- Job: second bearing for the pin of a server blade's locking handle. The first is in a plate 10 mm away.
- Datum: the handle pin's centre, y toward the rear, z up. x = 0 is the end face of three posts with M3 threads at (y, z) = (23, -8.5), (43, -3.5) and (40, 24.5).
- The handle pin is 3 mm thick and passes x = 0 to 3.4. The handle turns 40 degrees on it.
- The handle's foot has a slot for this part from x = -0.1 to 2.1, with its floor at y = -4.1.
- On the way to the posts, the part passes front sheets at y = 4 to 7 through an opening from z = -4.8 to 8.7.
- A loose 3 mm crank pin ends at x = -0.1. It moves on a 28 mm radius from (28, 0) upward through 40 degrees, and must be kept in all along.
- Load on the bearing: 135 N up or down, half of a 270 N link force.
- Indoor air. Needed: 30,000 a year.

The slot in the handle's foot allows 2.2 mm, so the cheek is a flat plate of 2 mm. It is blanked from S355 steel, tumbled and zinc plated. The bearing hole is drilled and reamed to 3.05 mm in a jig, because a punched edge would be a poor bearing.

A narrow neck passes the front opening and ends in an eye of 7.4 mm, which clears the slot's floor by 0.4 mm. The pin presses on 3 x 2 mm, so 135 N gives 22 MPa. At the neck's root, 9 mm from the pin, the section is about 13 mm high: 135 x 9 / 55 mm³ is again 22 MPa.

Behind the opening the plate spreads to reach the three posts, with 3.2 mm holes for M3 screws. The same broad area covers the crank pin's whole arc, so the pin needs no clip of its own.

The model, in CadQuery:

```python
"""Pivot cheek. The handle's second bearing; it also shuts in the crank's pin.

Drawn in the blade's coordinates: the datum, on the handle pin's centre, lies at x = 17, y = -13, z = 175.5.
"""

import cadquery as cq

PIVOT = (-13, 175.5)
CHEEK_X = 17
CHEEK_T = 2
CHEEK_POSTS = [(10, 167), (30, 172), (27, 200)]
M3_HOLE = 3.2


def side(x):
    """Sketch plane in y, z; it looks toward +x."""
    return cq.Workplane("YZ", origin=(x, 0, 0))


x = CHEEK_X
t = CHEEK_T
outline = [(35, 166), (32, 205)]
screws = CHEEK_POSTS

y, z = PIVOT
plate = (
    side(x)
    .polyline([(y, z - 3.7), (-4, z - 3.7), (3, 162.5), *outline, (0.8, 204), (-3.5, 185), (y - 1.8, z + 3.2)])
    .close()
    .extrude(t)
)
# The two corners at the pivot stay sharp; they run into the round boss.
plate = plate.edges("|X").filter(lambda e: e.Center().y > -10).fillet(3)
plate = plate.union(side(x).pushPoints([PIVOT]).circle(7.4 / 2).extrude(t))
plate = plate.cut(side(x).pushPoints(screws).circle(M3_HOLE / 2).extrude(t))
plate = plate.cut(side(x).pushPoints([PIVOT]).circle(3.05 / 2).extrude(t))

result = plate
```
